400,000 small shafts a year, each carrying one rotor of a toy quadcopter, and cheap enough to sell as a spare. Measure z along the axis from the body's seam.

The shaft goes up through two bronze bushes of 2.5 mm bore, at z −8.7 to −6.7 and z −1.8 to 0.2. A loose nylon washer, 2.7 mm bore, 6 mm across and 0.5 mm thick, lies under the lower bush and takes the lift, 0.42 N.

A nylon gear with a 2.0 mm bore is then pressed on from above. Its hub spans z 0.2 to 7, and its lower end must stop exactly at z 0.2. The lengths of these parts stray by 0.3 mm in all, and the rotor must never bind.

Above sits the propeller, 2.0 mm bore from z 7.2 to 15.6, with a 1.2 mm screw across it at z 13.8. Speed is 5,200 rpm and torque 6.5 mN m. Blades will strike furniture.

At this number and price the shaft is cold-headed from soft C10C steel, 26 mm long. It stays unhardened: a hard knock bends it, and the user fits a new one.

The diameters step down upward, so everything passes the bushes. The journal is 2.46 mm, ground, with 0.04 mm of clearance. The gear's seat is 2.06 mm with a rolled knurl that bites into the 2.0 mm bore. The stem is 1.96 mm, an easy fit for the propeller.

The step from journal to seat, at z 0.2, stops the gear. The distance from there to the head leaves 0.4 mm of end play, more than the 0.3 mm by which the parts stray. The head, 4.2 mm across and 0.8 mm thick, bears on the washer.

The 1.25 mm cross hole weakens the stem, so it lies near the tip. A struck blade bends the stem most near the gear, well below it.

The part in CadQuery (millimetres):

```python
"""Rotor shaft."""

import cadquery as cq

GEAR_HUB = (0.2, 7)
TUBE_L = 8.5
BUSH_BORE = 2.5
BUSH_PROUD = GEAR_HUB[0]
WASHER_T = 0.5
END_PLAY = 0.4  # set by the journal's length between head and shoulder; shaft, tube, bushes and washer stray by 0.3 in all
HUB_BORE, SHAFT_HEAD_D, SHAFT_HEAD_T, SHAFT_TOP, KNURL = 2, 4.2, 0.8, 15.6, (1.2, 6.4)
SHAFT_D, KNURL_D, STEM_D = BUSH_BORE - 0.04, HUB_BORE + 0.06, HUB_BORE - 0.04  # journal; the gear's seat, whose knurl passes the bushes freely; the propeller's stem
SHAFT_NECK = -TUBE_L - BUSH_PROUD - END_PLAY - WASHER_T
SHAFT_PROFILE = [(0, SHAFT_NECK - SHAFT_HEAD_T), (SHAFT_HEAD_D / 2 - 0.2, SHAFT_NECK - SHAFT_HEAD_T), (SHAFT_HEAD_D / 2, SHAFT_NECK - SHAFT_HEAD_T + 0.2), (SHAFT_HEAD_D / 2, SHAFT_NECK),
                 (SHAFT_D / 2, SHAFT_NECK), (SHAFT_D / 2, GEAR_HUB[0]), (KNURL_D / 2, GEAR_HUB[0]), (KNURL_D / 2, KNURL[1]), (STEM_D / 2, KNURL[1] + 0.2),
                 (STEM_D / 2, SHAFT_TOP - 0.3), (STEM_D / 2 - 0.3, SHAFT_TOP), (0, SHAFT_TOP)]
CROSS_Z = SHAFT_TOP - 1.8
CROSS_HOLE_D = 1.25

shaft = cq.Workplane("XZ").polyline(SHAFT_PROFILE).close().revolve(360, (0, 0, 0), (0, 1, 0))
cross_hole = cq.Workplane("XZ", origin=(0, 0, CROSS_Z)).circle(CROSS_HOLE_D / 2).extrude(5, both=True)

result = shaft.cut(cross_hole)
```
